In the dry nose of an underwater vehicle a camera tilts 80 degrees up and down, and this part (300 a year) carries it between two bearing bushes whose faces stand 30.25 mm either side of the lens axis, on 3 mm pins. Measured from the tilt axis, the camera's face lies 16 mm ahead, with M2 threads at 20 x 26 mm and a 14.3 mm lens holder; two gearmotors on the same plane, 22.5 mm to port and 18.3 mm to starboard, have 4 mm bosses and M1.6 threads 4.5 mm above and below, which a 3 mm long screw may enter by 1.5 mm at most; and a 2 mm stop pin for the focus ring goes 10.5 mm below the lens. Two fixed 8 mm collars to starboard, 9.9 mm behind the axis and 7.3 mm above and below it, must stop the swing against 0.4 N m, and to port a fixed bar 7 mm behind the axis is hollowed to 8 mm radius round it.

Pivots, camera and motors need true positions on one light piece, so it is milled from aluminium bar as a face plate on two legs.

The plate is 2 mm thick. A 3 mm screw then enters the gearmotor by 1 mm, inside its limit of 1.5. The legs' outer faces are 60.3 mm apart and leave 0.1 mm to each bush. They are 2.5 mm thick, with 2.97 mm bores that grip the pins.

The stops set the legs' width. At 80 degrees a collar's near side lies 7 mm from the leg's centre line, so the legs are 14 mm wide and meet it flat. The contact is 5.5 mm from the axis, where 0.4 N m becomes 73 N.

Behind the axis the legs taper at 45 degrees to a 5 mm tail. No corner there is more than about 7 mm from the axis, so the port leg turns freely in the bar's hollow.

The model, in CadQuery:

```python
"""Cradle. A face plate on two legs; z points forward from the tilt axis, which is x."""

import cadquery as cq

MODULE = 0.7
PINION_TEETH = 14
FOCUS_TEETH = 38
TILT_MOTOR_X = 22.5
FOCUS_MOTOR_X = -(MODULE * (PINION_TEETH + FOCUS_TEETH) / 2 + 0.1)
CHEEK_X = 31
PIVOT_SEAT = 2.97
BUSH = (4.5, 5, 7.5, 0.75)  # seat, length, flange and its thickness
CRADLE_HALF_W = CHEEK_X - BUSH[3] - 0.1
CRADLE_LEG_T = 2.5
CRADLE_LEG_W = 14
CRADLE_HALF_H = 17
CRADLE_R = (16, 18)
CRADLE_TAIL = 5
CRADLE_TIP = 2.5
CAMERA_SCREW = (10, 13)
GEARMOTOR_SCREW = 4.5
FOCUS_PIN_R = 10.5  # a pin in the ring meets one in the cradle
LENS_D = 14
SIDES = (1, -1)


def cradle_outline():
    knee, shoulder, leg = CAMERA_SCREW[0] + 4, CRADLE_HALF_W - CRADLE_LEG_T - 3, CRADLE_LEG_W / 2
    port = [(knee, -CRADLE_HALF_H), (shoulder, -leg), (CRADLE_HALF_W, -leg), (CRADLE_HALF_W, leg), (shoulder, leg), (knee, CRADLE_HALF_H)]
    return port + [(-x, -y) for x, y in port]


def cradle_holes():
    """(x, y, diameter) in the face plate: lens holder, stop pin, camera screws, gearmotor bosses and screws."""
    motors = (TILT_MOTOR_X, FOCUS_MOTOR_X)
    return ([(0, 0, LENS_D + 0.5), (0, -FOCUS_PIN_R, 2)] + [(a * CAMERA_SCREW[0], b * CAMERA_SCREW[1], 2.2) for a in SIDES for b in SIDES]
            + [(x, 0, 4.2) for x in motors] + [(x, side * GEARMOTOR_SCREW, 1.8) for x in motors for side in SIDES])


def cradle_leg():
    """A leg seen along the tilt axis: x up, y forward."""
    half, knee = CRADLE_LEG_W / 2 + 1, CRADLE_LEG_W / 2 + 1 - CRADLE_TIP - CRADLE_TAIL
    return [(-half, knee), (-CRADLE_TIP, -CRADLE_TAIL), (CRADLE_TIP, -CRADLE_TAIL), (half, knee)]


cradle = (
    cq.Workplane("XY", origin=(0, 0, -CRADLE_TAIL))
    .polyline(cradle_outline())
    .close()
    .extrude(CRADLE_TAIL + CRADLE_R[1])
    .edges("|Z exc (<X or >X)")
    .fillet(5.5)
)

plate = cq.Workplane("XY", origin=(0, 0, CRADLE_R[0]))
cradle = cradle.cut(plate.rect(2 * (CRADLE_HALF_W - CRADLE_LEG_T), 40).extrude(-30))

side_view = (
    cq.Workplane("YZ")
    .polyline(cradle_leg() + [(20, 1), (20, 20), (-20, 20), (-20, 1)])
    .close()
    .extrude(CHEEK_X, both=True)
)
cradle = cradle.intersect(side_view)

for x, y, diameter in cradle_holes():
    cradle = cradle.cut(plate.moveTo(x, y).circle(diameter / 2).extrude(5))

cradle = cradle.cut(cq.Workplane("YZ").circle(PIVOT_SEAT / 2).extrude(CHEEK_X, both=True))

result = cradle
```
